This is the hood over a robot's tool head, the part that customers see. Take the tool shaft as origin, y to the rear, z from the machine table.

Inside are:
- a frame with a round nose of radius 38, x = ±38, z = 108 to 202;
- a rubber ring, 40 mm across, up to z = 210;
- a motor, 40 mm square, centred at y = 49.4, up to z = 321; another at y = 91.4, up to z = 290. Above their flanges, which end at z = 216 and 185, both have their corners notched 7.7 mm square.

A 41 mm cap on the shaft moves up and down through the front part's roof.

The back closes against a plate with its front face at y = 114, x = ±37 up to z = 286, and x = -37 to 20 up to z = 309. M3 screws come through it at x = ±33.5, z = 235 and 275. A cable bracket, 3 mm thick, enters over it at z = 309: it spans x = -37 to 20 over the plate, and x = -29 to 20 from there forward to y = 101. The hood must lift off upwards with the bracket in place.

It carries no load. Flame-retardant, up to about 65 °C inside; 200 a year.

A rounded hood with an open back suits injection moulding in ABS V0. One slide can shut the whole back, which keeps the mould simple enough for 200 a year. Walls are 2.5 mm.

The low nose has a radius of 42 mm and a roof that slopes 16°. Behind it a tower rises to z = 328 over the motors. A 43 mm hole passes the 41 mm cap with 1 mm to spare all round. The hole lies 114 mm from the plate: over that length ABS at 65 °C outgrows the aluminium frame by about 0.3 mm, the moulding may stray by 0.2 mm, and the screws' play adds 0.2 mm sideways. Together they can shift the hole by 0.54 mm, so that in a 42 mm hole, with only 0.5 mm to spare, the cap could rub.

Draft is only 0.55°. The inside starts 39.5 mm from the centre at the foot and is still 37.6 mm at z = 309, clear of the plate's 37. At 1° it would hit the plate.

Two ribs, 3 mm thick at the foot, lie against the plate and hold four M3 inserts. They blend into the side walls and begin at z = 228. They are thicker than the wall they stand on, and joined to it at full thickness they would leave sink marks on the outside, where customers see them; about 60% of the wall is the rule. So their rear faces have a groove 2 mm deep along the wall, and only 1.0 mm of thickness joins it at the foot and 1.6 mm under the roof, for the ribs thicken upwards with the draft. Beside the inserts 1.3 mm of plastic is left. The slide at the back forms the groove up to the roof's rear edge, and the core, which is drawn downwards, forms the last 7 to 9 mm. It doesn't lock there: the groove stands upright while the wall leans in, so it widens from 0.9 mm under the roof to 1.5 mm at the foot.

The ribs' tops still run into the sloping roof 3.6 mm thick. Thinner tops would lock on the core, and the roof's rear edge bars the slide, so a sink mark will remain on the slope at the back. The lead engineer must accept it, or have the mould textured on that slope to mask it. The upright walls must stay smooth: with only 0.55° of draft, a texture would scuff as the hood leaves the mould. The rear is cut away above z = 286 round the bracket, so that the hood can be lifted off past it.

The part in CadQuery (millimetres):

```python
"""Head shell."""

import math
import cadquery as cq

HEAD_R = 42
HEAD_BACK = 122
HEAD_BOTTOM = 107
HEAD_TOP = 328
NOSE_TOP, NOSE_SLOPE, NOSE_HOLE, TOWER_Y, TOWER_BEVEL, SHELL_WALL, SHELL_EDGE = 221, 16, 43, 63, (42, 38), 2.5, 2
DRAFT = 0.55  # the shell's upright walls lean in for the mould
SHELL_ROOT, RIB_ROOT = 0.8, (SHELL_WALL / 2, 0.4)  # inside radii: under the roofs, and at the wall before a rib and in its groove
SHELL_SCREWS, SHELL_RIB = (33.5, (235, 275)), (30, 38.6, 3, 228)
RIB_GROOVE = (36.8, 2)  # inner side and depth; it thins a rib where it joins the wall, against sink marks
PLATE = 8
PLATE_Z = (108, 286)
TONGUE = (-37, 20)
FRAME_BACK = HEAD_BACK - PLATE
Y_BRACKET_TIP = 101
Y_BRACKET_RELIEF = (1 - SHELL_RIB[0], FRAME_BACK + 0.5)  # the shell's rib rises past it when the shell is lifted off


def nose_plan(radius, centre, back):
    return (
        cq.Workplane("XY", origin=(0, 0, HEAD_BOTTOM))
        .moveTo(-radius, centre)
        .threePointArc((0, centre - radius), (radius, centre))
        .lineTo(radius, back)
        .lineTo(-radius, back)
        .close()
    )


def above(point, normal, inset):
    """All that lies above a sloping roof."""
    return cq.Workplane(cq.Plane(point, (1, 0, 0), normal)).workplane(offset=-inset).rect(600, 600).extrude(600)


def head_form(inset):
    """The head's outer form, or the room inside it, which is open behind."""
    slope, bevel = math.radians(NOSE_SLOPE), math.atan2(TOWER_BEVEL[1], TOWER_BEVEL[0])
    back, top = HEAD_BACK + inset, HEAD_TOP - inset
    radius = SHELL_ROOT if inset else SHELL_EDGE
    nose = (
        nose_plan(HEAD_R - inset, 0, back)
        .extrude(HEAD_TOP, taper=DRAFT)
        .cut(above((0, 0, NOSE_TOP), (0, -math.sin(slope), math.cos(slope)), inset))
        .faces(">Z")
        .edges("not >Y")
        .fillet(radius)
    )
    form = (
        nose_plan(HEAD_R - inset, TOWER_Y, back)
        .extrude(top - HEAD_BOTTOM, taper=DRAFT)
        .cut(above((0, HEAD_BACK - TOWER_BEVEL[0], HEAD_TOP), (0, math.sin(bevel), math.cos(bevel)), inset))
        .edges()
        .filter(lambda e: e.BoundingBox().zmax > top - 0.01 and e.BoundingBox().zmin > NOSE_TOP)
        .fillet(radius)
    )
    return form.union(nose)


def shell_ribs():
    """They lie against the head plate and take the inserts; each blends into a strip of the side wall"""
    (inner, outer, thick, foot), (side, deep), high = SHELL_RIB, RIB_GROOVE, HEAD_TOP - SHELL_RIB[3]
    strip = (
        cq.Workplane("XY")
        .box(HEAD_R / 2, 4 * thick, high, centered=False)
        .translate((HEAD_R / 2, FRAME_BACK - 2 * thick, foot))
        .cut(nose_plan(HEAD_R - SHELL_WALL, TOWER_Y, HEAD_BACK + SHELL_WALL).extrude(HEAD_TOP, taper=DRAFT))
    )
    spread = 2 * high * math.tan(math.radians(DRAFT))
    groove = (  # upright, so that it widens downwards and frees the core
        cq.Workplane("XY")
        .box(HEAD_R - side, 2 * deep, high, centered=False)
        .translate((side, FRAME_BACK - deep, foot))
    )
    behind = cq.Workplane("XY").box(2 * HEAD_R, 4 * thick, high, centered=False).translate((0, FRAME_BACK, foot))
    rib = (
        cq.Workplane("XY", origin=((inner + outer) / 2, FRAME_BACK, foot))
        .rect(outer - inner, 2 * thick)
        .workplane(offset=high)
        .rect(outer - inner + spread, 2 * thick + spread)
        .loft(ruled=True)
        .cut(groove)
        .cut(behind)
        .union(strip)
    )
    for y, radius in zip((FRAME_BACK - thick, FRAME_BACK - deep), RIB_ROOT):
        rib = (
            rib.edges()
            .filter(lambda e: e.Length() > high / 2 and side + 0.5 < e.Center().x < outer and abs(e.Center().y - y) < 0.6)
            .fillet(radius)
        )
    return rib.union(rib.mirror("YZ"))


insert_holes = (
    cq.Workplane("XZ", origin=(0, FRAME_BACK, 0))
    .pushPoints([(s * SHELL_SCREWS[0], z) for s in (-1, 1) for z in SHELL_SCREWS[1]])
    .circle(4 / 2)
    .extrude(4)
)

form = head_form(0)
nose_hole = cq.Workplane("XY", origin=(0, 0, NOSE_TOP)).circle(NOSE_HOLE / 2).extrude(12, both=True)

# the chain bracket and the cables come in here
left, near, right, front = TONGUE[0] - 0.3, Y_BRACKET_RELIEF[0] - 0.2, TONGUE[1] + 1.5, Y_BRACKET_TIP - 5
opening = (
    cq.Workplane("XY", origin=(0, 0, PLATE_Z[1]))
    .polyline([(near, front), (right, front), (right, HEAD_BACK), (left, HEAD_BACK), (left, FRAME_BACK), (near, FRAME_BACK)])
    .close()
    .extrude(HEAD_TOP - PLATE_Z[1])
)

result = (
    form.cut(head_form(SHELL_WALL))
    .cut(nose_hole)
    .cut(opening)
    .union(shell_ribs().intersect(form))
    .cut(insert_holes)
)
```
